An interlock turns a flag behind a mounting rail to stop a live box from being pulled off. This shaft carries the flag. 4,000 a year. Depths are from the outside of the box's back; "behind" is outdoors of it, toward the rail.

- Bearings with 12.3 mm bores sit just inside the back and 199 mm forward.
- Thrust washers, 13 mm bore, have to be held at their inner faces, 7.7 and 193.8 mm forward.
- A crank, 8 mm thick and centred 209 mm forward, drives the shaft by 90 degrees. It has a 12.1 mm bore and a 4 mm cross hole.
- The flag is joined to the shaft's side from 14 to 50 mm behind, 12 degrees from the crank's cross hole.
- Forced against the rail, the shaft sees 15 N m and a side load of 520 N, 40 mm behind the rear bearing.

Bright round bar, 12 mm, runs in the bearings as it comes, so the shaft is only sawn to 267 mm and cross drilled. It ends flush with the flag at the back and 4 mm past the crank at the front.

Three 4 mm cross holes, all in one plane so that one jig setting drills them, are 9.7, 191.8 and 209 mm forward. Pins in the first two back up the thrust washers, which saves turning shoulders. Through a pin in the third the crank drives the shaft.

The hole beside the rear bearing is the weak section. The side load bends it with about 20 N m; with the hole in line with the load 74 mm³ is left, so at most 270 MPa, or some 290 MPa with the torque. S355 holds that with margin; S235 would not. Zinc is applied after the flag is welded on.

The part in OpenSCAD (millimetres):

```openscad
// Lock shaft.

$fn = 96;

SHEET = 1.2;
PLATE = 2;
OPERATOR_D = 145;
SEAT = 50;
HOOK = 50;
SHAFT_D = 12;
CROSS_PIN = 4;
BUSH_RIM_T = 2;
END_PLAY = 0.7;
CRANK_T = 8;
CRANK_OFF = 108;
BELL = 120;
EAR = SEAT + OPERATOR_D + 6;
THRUST_T = 2.5;
BELL_TURN = CRANK_OFF + BELL / 2 - 90;
CRANK_AT = EAR + 4;  // the tips of the crank's screws clear the front bearing's bracket, which ends at EAR, by 3
THRUST = [SHEET + PLATE + BUSH_RIM_T, EAR - PLATE - BUSH_RIM_T - END_PLAY - THRUST_T];  // depths of the thrust washers
SHAFT_PINS = [THRUST[0] + THRUST_T + CROSS_PIN / 2, THRUST[1] - CROSS_PIN / 2, CRANK_AT + CRANK_T / 2];
SHAFT_END = CRANK_AT + CRANK_T + 4;

module holes(d, places, reach = 12) {
    for (p = places)
        translate(p)
            cylinder(d = d, h = 2 * reach, center = true);
}

module shaft() {
    difference() {
        translate([0, HOOK, 0])
            rotate([90, 0, 0])
                cylinder(d = SHAFT_D, h = HOOK + SHAFT_END);
        rotate([0, -BELL_TURN, 0])
            holes(CROSS_PIN, [for (depth = SHAFT_PINS) [0, -depth, 0]]);
    }
}

shaft();
```
